- Hangs a gem spindle unit in its yoke, so that the facet angle can be set from 20 to 50°.
- Datum: stone's tip; z up the spindle, x toward the yoke, y to the rear.
- Spindle case: flat face x = 12, z 30 to 41, with a ledge above at z = 41; M3 threads at y = ±14.5, z = 36.5.
- Yoke: leg 22 wide about y = 0, with a fixed 4 mm pin along y at x = 16.5, z = 22.
- Micrometer: 5 mm ball at y = 0, touching near x = 19.4, z = 37.8; it pushes at 48 to 78° to the spindle as the facet angle changes, away from the yoke.
- Clamp screw: M5 tip at y = 23, aimed at the pin's axis, from 25° below to 5° above the x direction as the angle changes.
- Contact block: hangs at the front, M2.5 screw at x = 16.5, z = 4.5.
- Spring: draws the spindle case toward the yoke, and so keeps this part on the ball while the angle is set.
- At the stone: 20 N along the wheel's normal, 6 N drag.
- Oily dust; 300 a year.

About the pin, the stone's forces make 20 N × 8 mm + 6 N × 27 mm = 0.32 N m, which the ball holds with some 25 N at 13 mm. That is at 20°. At any steeper angle the drag, if it pulls the other way, outweighs the wheel's push and turns the plate away from the ball, against the spring. Above 37° the push does so too, at 50° together by up to 20 N × 6 mm + 6 N × 27 mm = 0.28 N m. The ball can't hold that; the clamp does, with some 290 N at a friction of 0.15 on boss and pin. The ball, pin and clamp all bear on this plate, so it is milled from 303 stainless, which has no coating to rub off and resists the oily dust.

It is a fork 9 mm thick. The gap of 22.1 mm leaves 0.05 mm on each side of the yoke's leg, and the 4.05 mm bore turns on the pin. The top edge butts under the case's ledge, so the screws don't have to locate it.

Between the prongs a face slanted at 45° meets the ball, 3 to 33° off square over the range.

The rear prong ends in a round boss of 4.5 mm radius, undercut at its neck. The clamp therefore meets the same curve at every angle. The front prong runs on down to the stone's level to carry the contact block.

The model, in build123d:

```python
"""Hinge plate."""

import functools
import math
from typing import NamedTuple
from build123d import *

PITCH = {2: 0.4, 2.5: 0.45, 3: 0.5, 4: 0.7, 5: 0.8, 6: 1, 8: 1.25}
CLEARANCE = {2: 2.4, 2.5: 2.9, 3: 3.4, 4: 4.5, 5: 5.5, 8: 9}
COUNTERBORE = {2: 4.2, 2.5: 5, 3: 6, 4: 7.5, 8: 15}
LEAD_IN = 0.4
SLIP = 0.05
MID_R = 4.2
FACET = 45
YOKE_HALF = 11
CASE_HALF = 18
HUMP_Z = (41, 68)
PRONG, HINGE, PRONG_REAR, ANVIL, HINGE_SCREWS = (12, 21), (16.5, 22), 27, 13, [(-14.5, 36.5), (14.5, 36.5)]
HINGE_R = (PRONG[1] - PRONG[0]) / 2
BOSS_ROUND = 25
STUD_Z = 4.5
LEFT = (-1, 0, 0)
BACK = (0, 1, 0)
FRONT = (0, -1, 0)


def polar(r, degrees, about=(0, 0)):
    return about[0] + r * math.cos(math.radians(degrees)), about[1] + r * math.sin(math.radians(degrees))


class Bore(NamedTuple):
    kind: str  # drill, through, flat, ream, bore, tap or sink
    at: tuple
    way: tuple
    d: float
    depth: float
    drilled: float = 0  # of a blind tapped or reamed hole
    lead: float = 0
    pitch: float = 0


class Notes:
    holes, outside, inside = [], [], []


def piece(build):
    """Builds a piece once, and notes its holes and outline on the function."""
    @functools.wraps(build)
    @functools.cache
    def make():
        Notes.holes, Notes.outside, Notes.inside = [], [], []
        part = build()
        make.holes, make.outside, make.inside = Notes.holes, Notes.outside, Notes.inside
        return part
    return make


def along(at, way, x_dir=None):
    """The place of something whose z runs this way."""
    return Plane(origin=at, z_dir=way, x_dir=x_dir).location


def across(y):
    """A sketch plane with x to the right and z up; a positive extrusion comes toward the front."""
    return Plane.XZ.offset(-y)


def span(x0, x1, y0, y1, r=0, mode=Mode.ADD):
    """A rectangle by its sides."""
    with Locations(((x0 + x1) / 2, (y0 + y1) / 2)):
        RectangleRounded(x1 - x0, y1 - y0, r, mode=mode) if r else Rectangle(x1 - x0, y1 - y0, mode=mode)


def half_section(points):
    """The sketch of a round piece, from its (radius, z) corners."""
    with BuildSketch(Plane.XZ) as section:
        Polygon(*[p for p, q in zip(points, [None, *points]) if p != q], align=None)
    return section.sketch


def sink(kind, spots, way, d, depth, drilled=0, lead=0, pitch=0):
    core = {"tap": d - pitch, "ream": d - 0.2}.get(kind, d) / 2
    wall = [(d / 2 + lead, -0.01), (d / 2 + lead, 0), (d / 2, lead), (d / 2, depth)] if kind != "sink" else [(d / 2, -0.01), (d / 2, 0), (d / 2 - depth, depth)]
    floor = [(core, depth), (core, drilled)] if drilled else []
    point = max(depth, drilled) + (0.3 * 2 * core if kind == "drill" or kind == "tap" and drilled else 0)
    with BuildPart(mode=Mode.PRIVATE) as cutter:
        revolve(half_section([(0, -0.01), *wall, *floor, (0, point)]), Axis.Z)
    add([along(at, way) * cutter.part for at in spots], mode=Mode.SUBTRACT)
    Notes.holes += [Bore(kind, tuple(at), tuple(way), d, depth, drilled, lead, pitch) for at in spots]


def drill(spots, way, d, depth, through=True, lead=0):
    sink("through" if through else "drill", spots, way, d, depth, lead=lead)


def spot_face(spots, way, d, depth, lead=0):
    sink("flat", spots, way, d, depth, lead=lead)


def ream(spots, way, d, depth, through=False):
    sink("ream", spots, way, d, depth, 0 if through else depth + 0.6, LEAD_IN)


def tap(spots, way, m, depth, through=False, pitch=None):
    pitch = pitch or PITCH[m]
    sink("tap", spots, way, m, depth, 0 if through else depth + 3 * pitch, pitch=pitch)


def screw_hole(spots, way, m, depth, sunk=0):
    """A clearance hole, counterbored if sunk is given."""
    if sunk:
        spot_face(spots, way, COUNTERBORE[m], sunk)
    drill(spots, way, CLEARANCE[m], depth)


def facing(points, y):
    return [(x, y, z) for x, z in points]


ANVIL_TOP = PRONG[1] + ANVIL / math.sin(math.radians(FACET))  # the height at which the slanted anvil face meets the plate's outer face, x = 21


@piece
def make_hinge_plate():
    """The bright fork that hangs the spindle case in the yoke; the micrometer pushes on the slanted face between its prongs."""
    gap, thick = YOKE_HALF + SLIP, PRONG[1] - PRONG[0]
    with BuildPart() as plate:
        with BuildSketch(across(PRONG_REAR)):
            span(*PRONG, HINGE[1], HUMP_Z[0])
            neck = polar(HINGE_R + MID_R, BOSS_ROUND, HINGE)  # so that the lock's tip meets only the round boss
            Polygon(HINGE, (neck[0], HINGE[1]), neck, align=None, mode=Mode.SUBTRACT)
            with Locations(neck):
                Circle(MID_R, mode=Mode.SUBTRACT)
            with Locations(HINGE):
                Circle(HINGE_R)
        extrude(amount=PRONG_REAR - gap)
        with BuildSketch(across(gap)):
            Polygon((PRONG[0], ANVIL_TOP - thick), (PRONG[1], ANVIL_TOP), (PRONG[1], HUMP_Z[0]), (PRONG[0], HUMP_Z[0]), align=None)
        extrude(amount=2 * gap)
        with BuildSketch(across(-gap)) as prong:
            span(*PRONG, 0, HUMP_Z[0])
            fillet(prong.vertices().group_by(Axis.Y)[0], 2)
        extrude(amount=CASE_HALF - gap)
        ream(facing([HINGE], PRONG_REAR), FRONT, 4 + SLIP, PRONG_REAR + CASE_HALF, through=True)
        screw_hole([(PRONG[1], y, z) for y, z in HINGE_SCREWS], LEFT, 3, thick)
        tap([(HINGE[0], -CASE_HALF, STUD_Z)], BACK, 2.5, CASE_HALF - gap, through=True)
    return plate.part


result = make_hinge_plate()
```
